Where the tail shaft leaves a toy fish's hull, a soft rubber seal needs support from inside, and the shaft needs a thrust stop in both directions. One small part should do both.

Count from the part's front face as it sits in its groove in the hull, going aft. The groove is 6.4 wide, 7.6 high and takes 1 mm with 0.05 to spare in front and behind, with corners of 1.5. The seal's sleeve, 4.2 inside, starts at 1.0, and the hull squeezes its band against you at 1.65, in a 6.2 bore. The seal's web starts at 2.1. The 1.5 mm shaft rocks 15° to each side about a vertical axis at 2.3. It carries a collar, 2.3 across, whose front is at 1.55 and may move 0.2 forward. From the front, a rounded plastic nose, 3.4 wide and 3.4 high, comes up against the part when a child pulls the tail. At 1 m depth the water pushes the shaft in with 0.17 N. Up to five beats a second, 500,000 a year.

Acetal slides well on steel and on ABS without grease, so it is the bearing material, injection moulded and parted on the flange's front face.

The flange is 6.2 × 7.4 × 1 mm and drops into the groove with 0.1 a side. Being taller than wide, it can't turn. Behind it a spigot, 4.6 across and 1 long, spreads the 4.2 sleeve by 0.2 a side and backs up the band; a 0.15 chamfer helps it in.

The shaft's slot follows the swing: about 3.2 mm wide in front and 2.5 at the rear, where it meets the dish, with 0.2 clear all round, and only 1.9 high, so that the collar bears above and below it. In the spigot's end a dish 0.65 deep makes room for the collar. Its floor lies at 1.35, which gives the 0.2 of float with the tail in the middle; at 15° the tilted collar still has about 0.1. The plain front face takes the nose at any angle.

CAD program (CadQuery, mm):

```python
"""Seal retainer. A flange for the hull's groove and a spigot that spreads the seal. It is the tail shaft's thrust bearing, both ways.
Z runs aft from the flange's front face, Y up. Places such as pivot_x count from the fish's nose, with that face at 50."""

from math import cos, radians, tan
import cadquery as cq

pivot_x, swing = 52.3, 15
shaft_d = 1.5
slot_gap = 0.2
collar_d = 2.3
collar_l = 0.4
retainer_x, retainer_t, retainer_w, retainer_h, retainer_r, spigot_d, spigot_l = 50, 1, 6.2, 7.4, 1.5, 4.6, 1
seal_x0 = retainer_x + retainer_t
hub_l = 0.7
push_float = 0.2
collar_x = pivot_x - hub_l / 2 - collar_l
dish = seal_x0 + spigot_l - collar_x + push_float


def shaft_slot(start, end, origin=0):
    """The room that the swinging shaft needs between two places along the fish, built along Z from origin."""

    def length(x):
        return 2 * abs(x - pivot_x) * tan(radians(swing)) + shaft_d / cos(radians(swing)) + 2 * slot_gap

    return (
        cq.Workplane("XY", origin=(0, 0, start - origin))
        .slot2D(length(start), shaft_d + 2 * slot_gap)
        .workplane(offset=end - start)
        .slot2D(length(end), shaft_d + 2 * slot_gap)
        .loft()
    )


retainer = (
    cq.Workplane("XY")
    .rect(retainer_w, retainer_h)
    .extrude(retainer_t)
    .edges("|Z")
    .fillet(retainer_r)
    .faces(">Z")
    .workplane(origin=(0, 0, 0))
    .circle(spigot_d / 2)
    .extrude(spigot_l)
    .faces(">Z")
    .edges()
    .chamfer(0.15)
    .cut(shaft_slot(retainer_x, seal_x0 + spigot_l, retainer_x))
)

# room for the collar and the seal's web
collar_room = cq.Solid.makeCone(
    collar_d / 2 + 0.35, spigot_d / 2 - 0.5, dish, pnt=cq.Vector(0, 0, retainer_t + spigot_l - dish)
)
retainer = retainer.cut(cq.Workplane(obj=collar_room))

result = retainer
```
